- Closes a clear ball for good, with a robot inside whose tyres roll over the joint all the time.
- Datum: ball centre, z toward the pole of this half.
- Mating half: polycarbonate, outer radius 36.5, running face of radius 33.5 that ends at z 1.4.
- Its tongue lies between radii 34.35 and 35.35 and ends at z 2.05. A 0.3 mm ridge on the end is melted by ultrasound.
- A soft band round the tongue must be pressed by this half at z 0.75.
- No molten plastic may reach the running face.
- Knocks: falls of 0.7 m on to a hard floor. Sealing: IP67.
- Quantity: 200,000 a year.

The weld needs the same plastic on both sides, so this half is clear polycarbonate too, 3 mm thick to continue both spheres.

The tongue goes into a groove with its floor at z 2.05, where the ridge melts. I leave 0.15 mm on each side of the tongue: it takes the scatter of two mouldings and gives the melt somewhere to go.

The inner side of the groove is a low wall, about 0.7 mm thick and 0.6 mm high. It stands between the weld and the tyres and keeps the flash in. It ends at z 1.45, 0.05 mm from the other half's running face, so it doesn't hold the tongue off the floor. Its inner edge is eased by 0.1 mm.

The outer wall of the groove is just under 1 mm thick, the thinnest place in a fall. Its flat rim at z 0.75 presses the band.

The part in build123d (millimetres):

```python
"""Step shell. The half with the groove, whose inner wall keeps the weld's flash off the running face."""

import math
from build123d import *

BALL_R = 73 / 2
SHELL_WALL = 3
TRACK_R = BALL_R - SHELL_WALL  # the inner face, on which wheels and idlers run
BAND_W = 1.5
LIP_R, LIP_T, LIP_LAP = 35.35, 1, 1.3  # the lip is the other half's tongue, which stands in this half's groove
LIP_PLAY = 0.15  # on each side: takes the halves' scatter, and traps the weld's flash
DAM_H = 0.6
SEAM_EASE = 0.1
LEAD_IN = 0.3


def on_sphere(radius, z):
    return math.sqrt(radius**2 - z**2), z


face, floor = BAND_W / 2, BAND_W / 2 + LIP_LAP
dam = floor - DAM_H
rim, inner = on_sphere(BALL_R, face), on_sphere(TRACK_R, dam + 2 * SEAM_EASE)
near, far, draft = LIP_R - LIP_T - LIP_PLAY, LIP_R + LIP_PLAY, 0.02
with BuildPart() as shell:
    with BuildSketch(Plane.XZ):
        with BuildLine():
            RadiusArc((0, BALL_R), rim, BALL_R)
            Polyline(rim, (far + draft, face), (far, floor), (near, floor), (near - draft, dam + LEAD_IN), (near - LEAD_IN + 0.05, dam), (TRACK_R + SEAM_EASE, dam), inner)
            RadiusArc(inner, (0, TRACK_R), -TRACK_R)
            Line((0, TRACK_R), (0, BALL_R))
        make_face()
    revolve(axis=Axis.Z)

result = shell.part
```
